We need a carrier for the free-running rear axle of a small pipe robot, 40 a year. It hangs under a plywood deck whose underside is 11 mm above the axle, and holds two pressed-in flanged bushes with barrels 9.08 mm in diameter and 8 mm long. Their 12 mm flanges, 1.5 mm thick, seat 38 and 64 mm inboard of the wheel's middle plane and face away from each other. The deck has pilot holes for 2.9 mm screws 44 and 59 mm inboard of that plane, 18 mm ahead of and behind the axle. The wheel carries 6 N and turns at up to 160 rpm in dust and dry silt. The outer bush has an oil groove 5 mm in from its flange seat, which should be reachable with an oiler when the axle is fitted.

The flange seats fix the length at 26 mm. With the bushes' middles 19.5 mm apart, the wheel's 6 N becomes about 19 N on the outer bush and 13 N on the inner, which plastic carries easily. Acetal mills cleanly and takes a press fit.

What matters is that both bushes line up, so the block is milled standing on end and one 9 mm bore is reamed right through. Chamfers of 0.4 mm lead the bushes in.

The section is a tee: a body 22 mm wide and 20 mm high, which leaves 4.5 mm under the bore, and a foot 47 x 4 mm for four screws from below. The 3.2 mm root radius comes from a 6 mm cutter and ends about 1 mm short of the screw heads. A 2 mm cross hole, drilled in a jig, feeds the outer bush's groove from either side. The inner bush has no such hole and is oiled at assembly.

CAD program (build123d, mm):

```python
"""Bearing block. The bore is the z axis, the outer face is z = 0, and the foot faces +y."""

from build123d import *

TYRE_D = 100
AXLE_Z = TYRE_D / 2
DECK_Z = 61
M3_CLEAR = 3.4
MOUNT_X = 82  # from the robot's middle plane to the block's outer face
BLOCK_L, BLOCK_W, BLOCK_H, BLOCK_FOOT_W, BLOCK_FOOT_T, BLOCK_R = 26, 22, 20, 47, 4, 2
BLOCK_ROOT_R = 3.2  # left by a 6 mm cutter
BLOCK_DROP = DECK_Z - AXLE_Z
BLOCK_BOLTS = [(x, y) for x in (MOUNT_X - BLOCK_L + 5, MOUNT_X - 6) for y in (-18, 18)]
OIL_HOLE_D, OIL_HOLE_AT = 2, 5
BUSH_D = 9
BLOCK_CHAMFER = 0.4
UP = (0, 0, 1)
LEFT = (1, 0, 0)
AHEAD = (0, -1, 0)
ON_BASE = (Align.CENTER, Align.CENTER, Align.MIN)


def rod(d, length, at=(0, 0, 0), way=UP, mode=Mode.ADD):
    """A cylinder from a point along a direction, in the part that is being built."""
    with Locations(Plane(at, z_dir=way)):
        Cylinder(d / 2, length, align=ON_BASE, mode=mode)


def bore(d, length, at=(0, 0, 0), way=UP):
    rod(d, length, at, way, Mode.SUBTRACT)


with BuildPart() as part:
    with BuildSketch() as tee:
        with Locations((0, BLOCK_DROP)):
            Rectangle(BLOCK_W, BLOCK_H, align=(Align.CENTER, Align.MAX))
            Rectangle(BLOCK_FOOT_W, BLOCK_FOOT_T, align=(Align.CENTER, Align.MAX))
        fillet([v for v in tee.vertices().group_by(Axis.Y)[1] if abs(v.X) < BLOCK_W / 2 + 1], BLOCK_ROOT_R)
        fillet(tee.vertices().group_by(Axis.Y)[0], BLOCK_R)
    extrude(amount=-BLOCK_L)
    Hole(BUSH_D / 2)
    chamfer(part.edges().filter_by(GeomType.CIRCLE).filter_by(lambda e: abs(e.radius - BUSH_D / 2) < 0.01), BLOCK_CHAMFER)
    for x, y in BLOCK_BOLTS:
        bore(M3_CLEAR, BLOCK_FOOT_T, (y, BLOCK_DROP, x - MOUNT_X), AHEAD)
    bore(OIL_HOLE_D, BLOCK_W, (-BLOCK_W / 2, 0, -OIL_HOLE_AT), LEFT)

result = part.part
```
